- Cross-member that carries both wings of a spray boom.
- Zero: the bar's middle; x along the boom.
- Steel hinge blocks, 25.4 mm thick, are welded to its ends; their inner faces are at x ±290.
- Two lift plates, 4.76 mm steel, hold it at x ±171.6.
- A steel post for the lift's actuator, 25.4 mm square, stands on its middle.
- Steel plates for the wings' actuators are welded to its front and rear at the middle, and a gusset 60 mm long to its top at each end.
- Two spray nozzles straddle it from below at x ±192. Their saddles fit a member 25.4 mm wide, and an M5 screw comes down from above into each.
- Worst load: a wing tip, 1,800 mm from the middle, snags with 200 N fore or aft.
- Wet, with crop chemicals. It is coated after welding.
- 50 a year.

A snag at the wing tip decides this section. At the lift plate it gives 200 N × 1.63 m = 326 N m, bending the bar about its upright axis.

The saddles fix the width at 25.4 mm, so I gain strength in height. Rectangular tube of 25.4 × 38.1 mm with 2 mm walls has a section modulus of about 1,830 mm³ that way, which gives 178 MPa. S235 yields at 235. A 25.4 mm square tube would have about a third less and would yield.

Mild steel welds to the blocks, plates and post without fuss. The tube is sawn to 580 mm, so its ends butt against the hinge blocks and are closed by them.

A 6 mm hole in the underside, at the middle, vents the tube while it is welded and drains it later. Two 5.5 mm holes run through from top to bottom at x ±192 for the nozzles' screws. They lie on the neutral line of the snag's bending.

CAD program (CadQuery, mm):

```python
"""Centre bar."""

import cadquery as cq

SIDES = (-1, 1)
CLEAR = {3: 3.4, 4: 4.5, 5: 5.5, 6: 6.6, 8: 9, 10: 11}
TUBE_WALL = 2
TUBE_R = 3
BAR = (25.4, 38.1)
HINGE_X, BLOCK = 330, (40, 16)
CENTRE_NOZZLE_X = 192


def rounded_bar(w, h, r, length):
    return cq.Workplane("XY").box(length, w, h).edges("|X").fillet(r)


length = 2 * (HINGE_X - BLOCK[0])
bar = rounded_bar(*BAR, TUBE_R, length).cut(
    rounded_bar(BAR[0] - 2 * TUBE_WALL, BAR[1] - 2 * TUBE_WALL, TUBE_R - TUBE_WALL, length)
)

vent = cq.Workplane("XY").circle(6 / 2).extrude(-BAR[1])  # vent and drain
nozzle_holes = (
    cq.Workplane("XY")
    .pushPoints([(s * CENTRE_NOZZLE_X, 0) for s in SIDES])
    .circle(CLEAR[5] / 2)
    .extrude(BAR[1], both=True)
)

result = bar.cut(vent).cut(nozzle_holes)
```
